Sixty a year, twelve to a robot: the seat in which a leg joint's pivot screw ends. The links are plastic, and the screw's clamping force must not pass through them.

The link has a 9 mm reamed hole, 11 mm long, and the bush is bonded in. It goes in from the side away from the bearings, where there is room for 2 mm of thickness and 12.5 mm of diameter. On the other side, a bearing's inner ring, about 5.8 mm across, begins 1 mm from the link. Nothing else of that bearing may be touched; the shield round the ring lies 0.3 mm deeper.

The shoulder screw is 4 mm in diameter with an M3 thread 6 long. 8 mm of its shoulder reaches past the ring's face. With the servos stalled, the joint puts up to 3.3 N m of bending on the screw where it enters.

The screw pulls the bush toward the bearing, so the bush needs a shoulder on the far side that glue failure cannot defeat. That is a flange 12 mm across and 2 thick. The body, 8.9 × 11 mm, fills the link's hole with 0.05 mm a side for the adhesive. A nose 6 mm across stands out 1 mm and meets only the inner ring.

Inside, a 4 mm bore 8.5 deep guides the screw's shoulder with 0.5 mm to spare, so the screw tightens on the rings and not on the bush's bottom. The last 5.5 mm is threaded M3.

At the nose, 3.3 N m gives about 195 MPa without counting the screw, under the 275 or so at which 6061-T6 yields. It is turned in one chucking from 12 mm bar, so body, nose and bore run true, and the bar itself is the flange.

The part in build123d (millimetres):

```python
"""Pin bush. Goes right through a knee or a coupler's eye, whose far side its flange holds"""

from build123d import *

LEAD_IN = 0.3
PIN_D = 4
SPACER_D = 6
WASHER_T = 1
BUSH_D = 8.9
BUSH_FLANGE_D = 12
BUSH_FLANGE = 2
BUSH_PILOT = 8.5
COUPLER_T = 11
CUT = Mode.SUBTRACT


def rod(at, along, d, length, mode=Mode.ADD):
    with Locations(Plane(at, z_dir=along)):
        Cylinder(d / 2, length, align=(Align.CENTER, Align.CENTER, Align.MIN), mode=mode)


def bore(at, along, d, depth):
    rod(at, along, d, depth, CUT)


steps = [(SPACER_D, WASHER_T), (BUSH_D, COUPLER_T), (BUSH_FLANGE_D, BUSH_FLANGE)]
pilot = BUSH_PILOT
nose_first = True

length = sum(long for _, long in steps)
with BuildPart() as p:
    for k, (d, long) in enumerate(steps):
        rod((0, 0, -sum(before for _, before in steps[:k])), (0, 0, -1), d, long)
    chamfer(p.edges().filter_by(GeomType.CIRCLE).group_by(Axis.Z)[-2 if nose_first else 0].sort_by(SortBy.RADIUS)[-1], LEAD_IN)
    bore((0, 0, 0), (0, 0, -1), PIN_D, pilot)
    bore((0, 0, 0), (0, 0, -1), 3, length)

result = p.part
```
